A vertical lift screw hangs in a pair of ball bearings near the foot of a robot's column. This part ties the bearings to the column. Heights are from the bearings' lower face, and other sizes from the screw's axis.

- Bearings: 72 mm outside, stacked from 0 to 34. The screw above them is 42 mm across.
- Column: a flat face 52 mm behind the axis. It has M10 threads 50 mm to each side at heights -4 and 34, and 10 mm pin holes 50 mm to each side at 15.
- A cap closes the underside at -20 and holds the bearings up. It has four screw holes for M8 at 32 x 32 mm from the axis.
- The carriage comes down around the part. Its hollow ends 52 mm in front of the axis and 65 mm to each side.
- Load along the screw: 4.1 kN steady downward, 13 kN peak both ways.
- 100 a year, in oil mist.

The load acts 52 mm off the column, so the block must resist tipping as well as sliding. It is milled to 96 x 124 x 70 mm from a larger sawn block of C45, with the bearing seat bored from below.

The seat is 54 mm deep and ends at a shoulder with a 58 mm opening. The shoulder stops the outer rings and clears the screw.

Two pins take the sliding force. Even one full 10 mm pin alone would see only 13 kN / 79 mm² = 165 MPa. Tipping is 13 kN x 52 mm = 676 N m. About the block's edge that pulls each of the two far M10 screws with 5.8 kN.

The front face lies 44 mm from the axis, which leaves 8 mm to the carriage. The M10 heads would not fit in that gap, so they are sunk 20 mm. Between the seat and the M10 holes 8.5 mm of steel remains.

The part in FreeCAD (millimetres):

```python
"""Thrust block.

The screw's axis is z, counted from the floor: the bearings' lower face lies at z = 366.
REAR and FRONT are the robot's: REAR (+x) points to the block's front face, FRONT (-x) to the column.
"""

import FreeCAD as App
import Part
from FreeCAD import Vector

DOWN = Vector(0, 0, -1)
REAR = Vector(1, 0, 0)
FRONT = Vector(-1, 0, 0)
LEAD_IN = 1  # chamfer on bores and spigots
PITCH = {3: 0.5, 4: 0.7, 5: 0.8, 6: 1, 8: 1.25, 10: 1.5, 12: 1.75, 16: 2, 20: 2.5}
CLEARANCE = {3: 3.4, 4: 4.5, 5: 5.5, 6: 6.6, 8: 9, 10: 11, 12: 13.5, 16: 17.5, 20: 22}
COUNTERBORE = {5: 10, 6: 11, 8: 15, 10: 18, 12: 20, 16: 26}
DOWEL = (10, 24)
DOWEL_ROOM = 3


class Holes:
    """A row of like holes: their mouths, the way out of the metal, and their size."""

    def __init__(self, at, out, d, depth, pitch=0, sink=(0, 0)):
        self.at = at
        self.out = out
        self.d = d
        self.depth = depth
        self.pitch = pitch
        self.sink = sink


def clear(m, at, out, depth, sunk=0):
    return Holes(at, out, CLEARANCE[m], depth, sink=(COUNTERBORE[m], sunk) if sunk else (0, 0))


def tapped(m, at, out, depth):
    return Holes(at, out, m, depth, pitch=PITCH[m])


def dowelled(dowel, at, out, through=0):
    """Reamed holes for dowels: blind, or through a wall of the given thickness."""
    return Holes(at, out, dowel[0], through or dowel[1] / 2 + DOWEL_ROOM)


def grid(us, vs):
    return [(u, v) for u in us for v in vs]


def both(v, middle=0):
    return (middle - v, middle + v)


def on_z(z, spots):
    return [Vector(x, y, z) for x, y in spots]


def on_x(x, spots):
    return [Vector(x, y, z) for y, z in spots]


THRUST, THRUST_Z = (35, 72, 17), 366  # 7207 pair
FLOOR_X = -52
HOUSING_X, HOUSING_Y, HOUSING_Z, HOUSING_MOUTH = 44, 62, (346, 416), 58  # the screw's thrust bearing block
HOUSING_SPOTS, CAP_SPOTS = grid(both(50), (362, 400)), grid(both(32), both(32))
HOUSING_HOLES = (clear(10, on_x(HOUSING_X, HOUSING_SPOTS), REAR, HOUSING_X - FLOOR_X, 20), tapped(8, on_z(HOUSING_Z[0], CAP_SPOTS), DOWN, 18))
HOUSING_PINS = dowelled(DOWEL, on_x(FLOOR_X, grid(both(50), (sum(HOUSING_Z) / 2,))), FRONT)


def block(xs, ys, zs, r):
    """A block between limits, its upright corners rounded by r."""
    box = Part.makeBox(xs[1] - xs[0], ys[1] - ys[0], zs[1] - zs[0], Vector(xs[0], ys[0], zs[0]))
    return box.makeFillet(r, [e for e in box.Edges if e.BoundBox.ZLength > 1])


def disc(d, z0, z1):
    return Part.makeCylinder(d / 2, z1 - z0, Vector(0, 0, z0))


def seat(d, depth, mouth, out, lead=LEAD_IN):
    """A machined bore with its lead-in."""
    inward = out * -1
    cone = Part.makeCone(d / 2 + lead, d / 2, lead, mouth, inward)
    bore = Part.makeCylinder(d / 2, depth - lead, mouth + inward * lead, inward)
    return cone.fuse(bore)


def drill(body, *rows):
    """Cuts rows of holes; a blind thread has its core hole three pitches deeper."""
    for row in rows:
        steps = [(row.d, row.depth), row.sink]
        if row.pitch:
            steps.append((row.d - row.pitch, row.depth + 3 * row.pitch))
        for p in row.at:
            for d, depth in steps:
                if d:
                    body = body.cut(Part.makeCylinder(d / 2, depth, p, row.out * -1))
    return body


housing = block((FLOOR_X, HOUSING_X), both(HOUSING_Y), HOUSING_Z, 2)
housing = housing.cut(seat(THRUST[1], THRUST_Z + 2 * THRUST[2] - HOUSING_Z[0], Vector(0, 0, HOUSING_Z[0]), DOWN))
housing = housing.cut(disc(HOUSING_MOUTH, *HOUSING_Z))
housing = drill(housing, *HOUSING_HOLES, HOUSING_PINS)

result = housing
Part.show(result)
```
